Each finger of a child's prosthetic hand starts with a driven steel link. This part is the finger's skin round that link, and closes the gap to the palm. 200 a year.

Datum: hinge axis at mid-thickness; x along the finger, y to its back.
- The link is 4 mm thick. Its back lies at y = 4.3 from the hinge to x = 11.5; beyond that it is bare. A 3 mm hinge pin, 16 mm long, runs through it. Below and behind the hinge its teeth reach out to a radius of 10 mm.
- On the palm side a fixed hood, 6.2 mm wide, lies between radii 7.9 and 11.2 round the hinge. With the finger fully closed, the hood reaches up to y = 1.8. The finger closes over it without touching.
- The palm's recess for the knuckle has a radius of 6.5 mm.
- When the hand opens fully, the part's back strikes a land on the palm, which can be shaped to suit, with up to 0.63 N m. The palm ends 6 mm out from the hinge, and a 4.6 mm wide slot for the link's teeth takes the land's middle up to 4.6 mm out.
- No gap at the knuckle may pinch the other hand's fingers.

Since the knuckle turns in a round recess, the part begins as a ball of 6.2 mm radius, which keeps a 0.3 mm gap at every angle. From there it tapers to a 5 mm radius at x = 11.5, where the link comes out bare.

It is a saddle: a 4.16 mm slot, open toward the palm, lets it drop onto the link from the back, where it is glued. The slot's roof lies on the link's back at y = 4.38. Below y = 2.3, and from 7.6 mm out from the hinge, a wider channel of 6.8 mm clears the hood by 0.3 mm a side.

The back stays round, and the palm's land is shaped to it. On a flat land the cone would bear on a line only. A flat on the back from x = 3.2, with 1 mm of roof left at its end, would still be under 2 mm wide where the palm ends, so only about 2 mm² would bear: 0.63 N m at 5 mm is 126 N, or 63 MPa, and sintered PA12 stands about 48. So the palm's designer is asked to hollow the land to fit the cone of the fully opened finger: 8 mm wide, with a radius of 6 mm that tapers to 5.6 at the palm's edge, and starting 2.3 mm out from the hinge so that the ball keeps its 0.3 mm gap. Then some 15 mm² bears, about 4 mm from the hinge, with 158 N or 11 MPa. The roof under the land is 1.1 to 1.7 mm thick, but the steel link lies right beneath it. About 70% of the blow, some 55 N a side, falls beside the link; there over 100 mm² of glue on each side of the link takes it, at a mean under 0.6 MPa. The hinge pin passes with 0.08 mm of room a side. Sintered PA12, smoothed and painted, gives ball, cone and slots in one step.

The part in CadQuery (millimetres):

```python
"""Root segment. A saddle, which goes onto the link from its back."""

import math
import cadquery as cq

RUN = 0.3  # room round printed pieces that move
BRIDGE_YS = (2.3, 4.3)
HOOD_RS = (7.9, 11.2)
HOOD_WALL = 0.8
ROOT_L = 18.5
LINK_T = 4
ROOT_PIN_D = 3
KNUCKLE_R, ROOT_CONE_R, ROOT_CONE_L, ROOT_CONE_LEAN = 6.2, 5, 11.5, 3
GLUE = 0.08
FAR = 200


def polar(r, angle):
    return r * math.cos(math.radians(angle)), r * math.sin(math.radians(angle))


HOOD_HALF = LINK_T / 2 + RUN + HOOD_WALL


def knuckle(play, length):
    """A ball that runs into a cone along X: a root segment, or the room for it."""
    r = KNUCKLE_R + play
    lean = math.degrees(math.atan((KNUCKLE_R - ROOT_CONE_R) / ROOT_CONE_L))
    end_r = (r - length * polar(1, lean)[1]) / polar(1, lean)[0]
    return (
        cq.Workplane("XY")
        .moveTo(-r, 0)
        .threePointArc(polar(r, 135), polar(r, 90 - lean))
        .lineTo(length, end_r)
        .lineTo(length, 0)
        .close()
        .revolve(360, (0, 0, 0), (1, 0, 0))
        .rotate((0, 0, 0), (1, 0, 0), 180)
        .rotate((0, 0, 0), (0, 0, 1), ROOT_CONE_LEAN)
    )


under, top = BRIDGE_YS

# its back stays round: the palm's land is hollowed to fit the cone
segment = knuckle(0, ROOT_CONE_L).faces(">X").edges().fillet(0.6)

link = cq.Workplane("XY").box(FAR, FAR, LINK_T + 2 * GLUE).translate((0, top + GLUE - FAR / 2, 0))

# it closes over the hood
hood = (
    cq.Workplane("XY")
    .center(ROOT_L / 2, under - ROOT_L / 2)
    .rect(ROOT_L, ROOT_L)
    .extrude(HOOD_HALF + RUN, both=True)
    .cut(cq.Workplane("XY").circle(HOOD_RS[0] - RUN).extrude(FAR / 2, both=True))
)

pin = cq.Workplane("XY").circle(ROOT_PIN_D / 2 + GLUE).extrude(FAR / 2, both=True)

result = segment.cut(link).cut(hood).cut(pin)
```
